An XT30 battery plug lies in a drone's tail mount, in a pocket 10.6 mm wide that is open underneath. This part closes the pocket and also carries a capacitor, 5 mm thick and 11 mm long, whose leads run forward to the plug.

Heights are from the main plate's top, y from the craft's centre to the tail. The mount's flat underside is at z = -6 and 21 mm wide, with 1.6 mm pilot holes at (±8, 48) for 2 x 6 thread-forming screws. The plug runs from y = 43 to 53, its lower face at z = -4.1, with one long corner cut off by 1.5 mm. That face has a finger grip, 2.5 mm wide and 0.5 mm deep, centred at y = 45.25. Pulling the battery off puts 15 N on this side. Blades pass at z = -14, so stay above -12. We build 300 a year.

Between the mount's underside and the plug there are 1.9 mm to fill, so a 1.6 mm plate carries a raised pad that reaches up to the plug. Two 2.2 mm holes pass the screws, which leaves them 4.4 mm in the mount.

The capacitor goes directly under the plug, in a half-round trough with 0.2 mm of play and 1.2 mm walls. Its bottom is at z = -10.7, inside the limit. The front wall is cut down to a low lip, so the leads can leave over it.

The trough cuts through the middle of the pad and of the key that lies in the plug's grip. Two stubs of the key remain, each 1.6 mm wide and 0.5 mm deep in the grip. The plug's cut corner leaves about 1.4 mm² of them in contact: 15/1.4 = 11 MPa, which PETG bears.

It is printed on its rear face, so the trough stands upright and needs no support.

The model, in CadQuery:

```python
"""Plug clamp. Shuts the plug's pocket from below, and carries the capacitor in a trough"""

import cadquery as cq

M2_CLEAR = 2.2
TAIL_HALF = 10.5
TAIL_BACK = 53.0
TAIL_BOTTOM = -6.0
XT30_W = 10.2
XT30_H = 5.2
XT30_L = 10.0
XT30_Z = -1.5
XT30_GROOVE_AT, XT30_GROOVE_L, XT30_GROOVE = 7.75, 2.5, 0.5  # its finger grips, from the mouth
XT30_SHOULDER = 0.8  # the key is narrower than the plug by this much a side
POCKET_GAP = 0.2  # all round the capacitor, and once off the length of plate, pad and key
CAPACITOR_D = 5.0
CAPACITOR_L = 11.0
CAPACITOR_Z = XT30_Z - XT30_H / 2 - POCKET_GAP - CAPACITOR_D / 2
CLAMP_T, CLAMP_WALL, CLAMP_LIP = 1.6, 1.2, 1.2
CLAMP_SCREWS = [(side * 8.0, TAIL_BACK - XT30_L / 2) for side in (1, -1)]
TAIL_FACE = cq.Plane.named("XZ", (0, TAIL_BACK, 0))  # sketches on it are extruded toward the nose


def plug_key(side):
    """Lies in the plug's upper (1) or lower (-1) finger grip, and takes the pull of unplugging."""
    return cq.Workplane(
        "XY", origin=(0, TAIL_BACK - XT30_GROOVE_AT, XT30_Z + side * XT30_H / 2)
    ).box(XT30_W - 2 * XT30_SHOULDER, XT30_GROOVE_L - POCKET_GAP, 2 * XT30_GROOVE)


bore, length = CAPACITOR_D / 2 + POCKET_GAP, CAPACITOR_L + 2 * POCKET_GAP
key = plug_key(-1)
plate = (
    cq.Workplane(TAIL_FACE)
    .center(0, TAIL_BOTTOM - CLAMP_T / 2)
    .rect(2 * TAIL_HALF, CLAMP_T)
    .extrude(XT30_L - POCKET_GAP)
)
pad_h = XT30_Z - XT30_H / 2 - TAIL_BOTTOM
pad = (
    cq.Workplane(TAIL_FACE)
    .center(0, TAIL_BOTTOM + pad_h / 2)
    .rect(XT30_W, pad_h)
    .extrude(XT30_L - POCKET_GAP)
)
outer = bore + CLAMP_WALL
trough = (
    cq.Workplane(TAIL_FACE)
    .moveTo(-outer, CAPACITOR_Z)
    .threePointArc((0, CAPACITOR_Z - outer), (outer, CAPACITOR_Z))
    .close()
    .extrude(length + 2 * CLAMP_WALL)
)
pocket = (
    cq.Workplane(TAIL_FACE)
    .workplane(offset=CLAMP_WALL)
    .moveTo(-bore, CAPACITOR_Z + CAPACITOR_D)
    .lineTo(-bore, CAPACITOR_Z)
    .threePointArc((0, CAPACITOR_Z - bore), (bore, CAPACITOR_Z))
    .lineTo(bore, CAPACITOR_Z + CAPACITOR_D)
    .close()
    .extrude(length)
)
# the leads leave over a low lip
leads = cq.Workplane(
    "XY", origin=(0, TAIL_BACK - CLAMP_WALL - length, CAPACITOR_Z - bore + CLAMP_LIP)
).box(2 * bore, 2 * CLAMP_WALL, CAPACITOR_D, centered=(True, True, False))

clamp = (
    plate.union(pad)
    .union(key)
    .union(trough)
    .cut(pocket)
    .cut(leads)
    .copyWorkplane(cq.Workplane("XY", origin=(0, 0, TAIL_BOTTOM)))
    .pushPoints(CLAMP_SCREWS)
    .hole(M2_CLEAR)
)

result = clamp
```
